At the output end of a robot joint, a ring has to hold the front ball bearing's outer ring and close the gearbox. The datum is the front face of the steel ring gear behind it.
- Ring gear: 62.5 mm outside, with a centring recess 52.6 mm across and 2.1 mm deep.
- Bearing: 40 × 50 × 6, from 5.5 mm in front of the datum to 0.5 mm behind it. Its outer ring is 47.2 mm inside. It must be centred on the recess.
- Planets sweep 47.2 mm across, from 1.6 mm behind the datum.
- Eight M3 threads on a 57 mm circle start 9 mm behind the datum; the ring gear has clearance holes for them.
- The robot's link, a flat plate, turns 7 mm in front of the datum. Nothing may touch it.
- Loads on the bearing: 1.8 kN radially, 250 N rearwards on top of 400 N of preload.
- Dry rooms; 600 a year.

The ring has to put the bearing true to the ring gear, so seat, lip and pilot are turned in one chucking from 6061-T6. The pilot is 52.58 mm for the 52.6 mm recess. The seat is 49.98 mm, a press fit, and takes the bearing from the front.

Behind the bearing stands a lip with a bore of 47.8 mm. It touches only the outer ring and clears the planets by 0.3 mm on the radius, and the axial load goes through it.

The body is 6 mm thick, which leaves 1 mm to the link. Screw heads can't stand out there, so eight notches, 5.8 mm wide and 3.2 mm deep, sink the 3 mm heads. They are open to the outside. Only 0.6 mm of wall is left between a notch and the bearing seat, but 2.8 mm of solid metal stays under each head.

The model, in FreeCAD:

```python
"""Front ring. It holds the whole of the output bearing's outer ring, which goes in from the front.

Its origin is in its front face, and +z points to the rear: the ring gear's front face, the datum, lies at z = 6."""

import math
import FreeCAD as App
import Part
from FreeCAD import Vector

EDGE = 0.3  # broken edges and lead-ins
RING_PRESS = 0.02  # how much the bearing's outer ring is over its seat, N6
PILOT = 0.02  # play of a pilot that centres a bearing, off the shaft
CLEARANCE = {2: 2.2, 2.5: 2.7, 3: 3.2}  # ISO 273 fine
OUTPUT_BEARING = (40, 50, 6)  # 6708-2RS, in front of the second planets; C3, as both of its rings are pressed
FRONT_SCREW = (3, 20)
TOOTH_EDGE = 0.2
GEARBOX_D = 62.5
FLANGE_PROUD = 1
FRONT_H = 6
FRONT_PILOT_D, FRONT_PILOT_H = 52.6, 2  # centres the front ring in the ring gear
RING_SHOULDER_D = 47.8
FRONT_PCD, FRONT_SCREWS = 57, 8
FRONT_NOTCH_W, FRONT_NOTCH_H = 5.8, 3.2
COLLAR_H = 1.5
Z_FRONT = FLANGE_PROUD
Z_BEARING = COLLAR_H
FRONT_SEAT_H = Z_BEARING + OUTPUT_BEARING[2] - Z_FRONT


def chamfered(corners):
    """The points of a section, with its chamfers cut."""
    points = []
    for k, corner in enumerate(corners):
        here = corner[:2]
        if len(corner) == 2:
            points.append(here)
            continue
        for other in (corners[k - 1][:2], corners[(k + 1) % len(corners)][:2]):
            share = corner[2] / math.dist(here, other)
            points.append(tuple(a + (b - a) * share for a, b in zip(here, other)))
    return points


def section(corners):
    points = [Vector(x, 0, z) for x, z in chamfered(corners)]
    return Part.Face(Part.makePolygon(points + points[:1]))


def notch(width, reach):
    """A round-ended notch from the origin out along +x."""
    r = width / 2
    arc = Part.Arc(Vector(0, r, 0), Vector(-r, 0, 0), Vector(0, -r, 0)).toShape()
    sides = Part.makePolygon([Vector(0, -r, 0), Vector(reach, -r, 0), Vector(reach, r, 0), Vector(0, r, 0)])
    return Part.Face(Part.Wire([arc] + sides.Edges))


outside, seat, lip = GEARBOX_D / 2, (OUTPUT_BEARING[1] - RING_PRESS) / 2, RING_SHOULDER_D / 2
pilot, top = (FRONT_PILOT_D - PILOT) / 2, FRONT_H + FRONT_PILOT_H
ring = section([(seat, 0, EDGE), (outside, 0, EDGE), (outside, FRONT_H, TOOTH_EDGE), (pilot, FRONT_H), (pilot, top, EDGE), (lip, top, TOOTH_EDGE),
                (lip, FRONT_SEAT_H), (seat, FRONT_SEAT_H)]).revolve(Vector(0, 0, 0), Vector(0, 0, 1), 360)

pocket = notch(FRONT_NOTCH_W, FRONT_NOTCH_W).extrude(Vector(0, 0, FRONT_NOTCH_H))
hole = Part.makeCylinder(CLEARANCE[FRONT_SCREW[0]] / 2, top)
for tool in (pocket, hole):
    tool = tool.translated(Vector(FRONT_PCD / 2, 0, 0))
    ring = ring.cut([tool.rotated(Vector(0, 0, 0), Vector(0, 0, 1), k * 360 / FRONT_SCREWS) for k in range(FRONT_SCREWS)])

result = ring
Part.show(result)
```
